A quadcopter's flight controller needs a shelf above the hub. Take the hub's centre as datum, with the arms on the X and Y axes.

The shelf stands on four M3 standoffs, 20 mm high, 45 mm out on the diagonals. Controllers come with M3 holes on a 30.5 or a 45 mm square, in line with the arms, and have bare solder joints underneath. A flat three-wire lead with a plug about 7 mm wide comes up through the middle.

Below, M3 bolts with 2 mm hexagon sockets stand 40 mm out along each arm, 11 mm to either side. A straight key must reach them with the shelf in place.

The load is only the controller, in flight and in hard landings. 2,000 a year.

Bare solder joints call for an insulator, so the deck is 2 mm polycarbonate sheet, which also takes hard landings without cracking. It is flat with round holes, so one stroke of a steel-rule die cuts it, from a cheap tool.

The key sets the outline. A square of 74 mm ends 37 mm from the centre, 3 mm short of the bolts' axes, so a 2 mm key passes its edge. The standoffs sit 31.8 mm out along each axis, which leaves 3.5 mm of sheet outside their holes.

Both controller patterns are cut in every deck, with 3.4 mm holes, and an 18 mm opening passes the lead and its plug. The corners have a 5 mm radius.

Liquid thread lock can crack polycarbonate, so the screws here need a dry locking patch and only light tightening.

The part in build123d (millimetres):

```python
"""Deck."""

from math import cos, radians, sin
from build123d import *

M3_CLEAR = 3.4
SHEET = 2
ARM_ANGLES = (0, 90, 180, 270)
DIAGONALS = (45, 135, 225, 315)
DECK_W = 74
DECK_POST_R = 45
DECK_PATTERNS = (30.5, 45)  # standard flight controller hole squares
DECK_OPENING_D, DECK_CORNER_R = 18, 5


def turned(points, angle):
    """Points of the XY plane, turned about the origin."""
    c, s = cos(radians(angle)), sin(radians(angle))
    return [(x * c - y * s, x * s + y * c) for x, y in points]


def round_hub(points, angles=ARM_ANGLES):
    """The same points at each arm."""
    return [p for a in angles for p in turned(points, a)]


DECK_POSTS = round_hub([(DECK_POST_R, 0)], DIAGONALS)
DECK_HOLES = DECK_POSTS + round_hub([(p / 2, p / 2) for p in DECK_PATTERNS])

with BuildPart() as deck:
    with BuildSketch():
        RectangleRounded(DECK_W, DECK_W, DECK_CORNER_R)
        Circle(DECK_OPENING_D / 2, mode=Mode.SUBTRACT)
        with Locations(*DECK_HOLES):
            Circle(M3_CLEAR / 2, mode=Mode.SUBTRACT)
    extrude(amount=SHEET)

result = deck.part
```
